Needed: a closure for the top of a hoist's swivel sleeve, above a greased ram. It keeps dirt out, and keeps the arm's block from rising off the sleeve.

Interfaces, in mm from the sleeve's top face (z = 0, up positive):
- The sleeve is 72 outside and has an M64 x 2 internal thread, 25 deep.
- The block's round boss surrounds it, 72.06 inside and 82 outside, and also ends at z = 0.
- The ram's end stands at z = -32, and the sleeve turns round it. Nothing may touch it.

Other points:
- The weight rests elsewhere; the cap sees only its own tightening.
- It comes off when a lifting eye has to be screwed into the ram.
- It is in plain view at about head height, in a clean room, and handled with gloves.
- Yearly need: 25.

The sleeve's thread suggests a screwed plug with a head. The head is 80 mm across, so it covers the joint between sleeve and boss and reaches 4 mm over the boss, yet stays inside its 82 mm edge.

The plug goes 22 mm down. That leaves 3 mm of the sleeve's thread unused, so that the head seats before the thread runs out, and 10 mm of air above the ram. Just under the head the plug is relieved to 61 mm, because a thread can't be cut right up to a shoulder.

For removal there are two 6 mm holes, 56 mm apart and 8 mm deep, for a pin spanner. Flats would leave corners that catch gloves.

All of it is round, so it is turned from C45 bar in two chuckings. Chrome gives a clean surface that doesn't shed paint when the spanner slips.

The part in build123d (millimetres):

```python
"""Ram cap. Screws into the sleeve, over the ram's greased neck."""

from build123d import *

UP = Rot(0, 0, 0)
CENTRE = [(0, 0)]
CUT = Mode.SUBTRACT
CAP_THREAD = 64


def start_plane(axis, a, b):
    """Where a feature from a to b along the axis starts. Its u and v are the two other coordinates, in the order x, y, z."""
    return Plane.XZ.offset(-max(a, b)) if axis == "Y" else {"X": Plane.YZ, "Z": Plane.XY}[axis].offset(min(a, b))


def rod(d, a, b, at=CENTRE, axis="Z", mode=Mode.ADD, place=UP):
    with Locations(*[place * start_plane(axis, a, b).location * Pos(*spot) for spot in at]):
        Cylinder(d / 2, abs(b - a), align=(Align.CENTER, Align.CENTER, Align.MIN), mode=mode)


def bore(d, a, b, at=CENTRE, axis="Z", place=UP):
    rod(d, a, b, at, axis, CUT, place)


def turned(profile, mode=Mode.ADD, place=UP, rounds=()):
    """A profile of (r, z) about z; rounds: (corner, radius)."""
    with BuildSketch(Plane(place * Plane.XZ.location)) as section:
        Polygon(*profile, align=None)
        for corner, r in rounds:
            fillet(section.vertices().sort_by_distance(profile[corner])[0], r)
    revolve(section.sketch, Axis.Z.located(place), mode=mode)


r = CAP_THREAD / 2
with BuildPart() as cap:
    turned([(0, -22), (r - 1, -22), (r, -21), (r, -3), (r - 1.5, -3), (r - 1.5, 0), (40, 0), (40, 18), (39, 19), (0, 19)])
    bore(6, 11, 19, [(-28, 0), (28, 0)])  # for a pin spanner

result = cap.part
```
